This lever presses an earth contact onto a steel sheet while studs are welded to it. All positions are from its pivot, a 6 mm pin in flanged plastic bushes (8 mm outside, flanges 1 mm thick) within a fork 20.2 mm wide. An air piston pushes up with 295 N, 25 mm behind the pivot and 6 mm below it. The contact shoe sits 39 mm ahead on an M6 stem that is locked by a nut from below. To suit sheets 1 to 5 mm thick, the stem enters 10 to 14 mm above a level 6 mm below the pivot. A return spring bears 14 mm ahead through a plastic pad with a 4 mm stem, 5 mm long. A 25 mm² braid's lug takes an M6 screw on top, 22 mm ahead. A passing weld head leaves room up to 46 mm ahead. Forty a year; weld spatter.

The lever carries weld current as well as force, so it is 6061-T6, milled on its side from plate. It is 18 mm wide: with both 1 mm bush flanges, 0.2 mm of play remains in the fork.

The arm is 13 mm high, too thin for a stem that enters 14 mm. The head over the shoe is therefore raised to 22 mm and tapped 15 mm deep. Its nose ends 45 mm ahead of the pivot, 1 mm inside the limit. Behind it, a flat takes the braid's lug, and the tail over the piston tapers toward its end.

The weakest section is at the 8 mm bush seat, where 2 mm remain below and 3 above. The moment is 295 × 25 = 7.4 N m. Over 10.5 mm between these two strips that is 700 N, or 20 MPa in the thinner one. The edges of both sides are broken by 0.8 mm, as hands pass here.

CAD program (CadQuery, mm):

```python
"""Clamp lever. A raised head over the shoe, a seat for the braid's lug behind it, and a tail that tapers to a round end over the piston.
The origin is midway across the lever, 38 mm straight below the pivot's axis; ahead is -Y and up is +Z."""

import math
import cadquery as cq

UP = (0, 0, 1)
DOWN = (0, 0, -1)
BACK = (0, 1, 0)
RIGHT = (1, 0, 0)
BOTH = (-1, 1)
PITCH = {3: 0.5, 4: 0.7, 5: 0.8, 6: 1.0, 8: 1.25}
LEAD_IN = 0.5
PIVOT_D = 6
PIVOT_Z = 38
PIVOT_BUSH_D = 8
LEVER_W, LEVER_UNDER, LEVER_BACK, LEVER_TOP, LEVER_TAIL, LEVER_TAIL_H, LEVER_EDGE = 18, 32, 45, 54, 33, 7, 0.8
SHOE_Y = -39
SHOE_D = 12
SHOE_THREAD = 15
CLAMP_SPRING_Y = -14
PAD_STEM = 4
PAD_STEM_L = 5
LEVER_LUG_Y = -22


def on(body, x, y, z, way=UP):
    """A place on the body whose z axis points the given way."""
    plane = cq.Plane((x, y, z), BACK if way[0] else RIGHT, way)
    return body.copyWorkplane(cq.Workplane(plane)).pushPoints([(0, 0)])


def across(width):
    return -width / 2, width / 2


def tap_drill(d):
    return round(d - PITCH[d] + 0.01, 1)


def tapped(place, d, depth):
    """A blind thread, with the tap drill's hole two pitches deeper."""
    return place.cboreHole(tap_drill(d), d, depth, depth + 2 * PITCH[d])


def seat(place, d):
    """An H7 bore with its lead-in."""
    return place.cskHole(d, d + 2 * LEAD_IN, 90)


nose, heel = [SHOE_Y + y for y in across(SHOE_D)]
corners = {(nose, LEVER_UNDER): 1, (LEVER_TAIL, LEVER_UNDER): 2.5, (LEVER_TAIL, LEVER_UNDER + LEVER_TAIL_H): 4, (PIVOT_D, LEVER_BACK): 20,
           (heel, LEVER_BACK): 4.5, (heel, LEVER_TOP): 4, (nose, LEVER_TOP): 4}
lever = cq.Workplane("YZ").workplane(offset=-LEVER_W / 2).polyline(list(corners)).close().extrude(LEVER_W)
for (y, z), radius in corners.items():
    lever = lever.edges("|X").edges(cq.selectors.NearestToPointSelector((0, y, z))).fillet(radius)
lever = lever.faces("<X or >X").edges().chamfer(LEVER_EDGE)

for s in BOTH:
    lever = seat(on(lever, s * LEVER_W / 2, 0, PIVOT_Z, (s, 0, 0)), PIVOT_BUSH_D)
lever = tapped(on(lever, 0, SHOE_Y, LEVER_UNDER, DOWN), 6, SHOE_THREAD)
lever = on(lever, 0, LEVER_LUG_Y, LEVER_BACK).hole(6)

spring_end = LEVER_UNDER + PAD_STEM_L + 1
spring_hole = (
    cq.Workplane("XZ", origin=(0, CLAMP_SPRING_Y, 0))
    .polyline([(0, LEVER_UNDER), (PAD_STEM / 2, LEVER_UNDER), (PAD_STEM / 2, spring_end),
               (0, spring_end + PAD_STEM / 2 / math.tan(math.radians(59)))])
    .close()
    .revolve(360, (0, 0, 0), (0, 1, 0))
)
lever = lever.cut(spring_hole)

result = lever
```
